Flat steel links, 4 mm thick with a 20 mm hole at each end, join the bike's pedal cranks to its handlebars. Each hole needs a bearing on a plain 16 mm steel pin.

Along the pin, the space between the fixed face on one side (crank eye or handlebar) and the part that closes the other side (pedal or washer) is 11.6 mm. Leave 0.3 mm of play at each end. The link must run 6.5 mm away from the fixed face's side of your part, to clear the crank, and must itself rub on nothing.

At the crank the pin makes a full turn in the link at 60 rpm or more; at the handlebar it only rocks. The link's force reaches about 310 N and reverses every turn. Nobody will oil it. Four per bike make 120,000 a year, for dry rooms.

A dry, slow, lightly loaded bearing with a built-in spacer is a job for a flanged bush, moulded in PA6. The pressure is 310 / (16 x 11) = 1.8 MPa at about 0.05 m/s, which is easy for nylon on steel.

The total length is 11 mm, so the 11.6 mm space keeps its 0.3 mm at each end. Of this, 6.5 mm is a thick flange, 24 mm across, which holds the link off the crank. The other 4.5 mm is the body in the link's hole. The link is only 4 mm thick, so the body stands 0.5 mm proud and the pedal or washer rubs on nylon, never on the link.

The body tapers from 20.09 mm at the flange to 20.0 mm at its tip. It starts easily in the 20 mm hole and ends as a light press fit. The bore is 16.4 mm and opens slightly toward the flange for draft, which leaves running clearance on the pin after the press fit has squeezed it.

The part in CadQuery (millimetres):

```python
"""Link bush."""

import cadquery as cq

PEDAL_SHANK = 16
LINK_HOLE = 20
LINK_FLANGE = 6.5
LINK_BUSH = 11

bore = PEDAL_SHANK + 0.4
outside = LINK_HOLE
length = LINK_BUSH - LINK_FLANGE
flange = 24
thickness = LINK_FLANGE

draft, seat = 0.01, outside / 2 + 0.045

result = (
    cq.Workplane("XZ")
    .polyline([
        (bore / 2, -length),
        (seat - draft * length, -length),
        (seat, 0),
        (flange / 2, 0),
        (flange / 2 - draft * thickness, thickness),
        (bore / 2 + draft * (length + thickness), thickness),
    ])
    .close()
    .revolve(360, (0, 0), (0, 1))
)
```
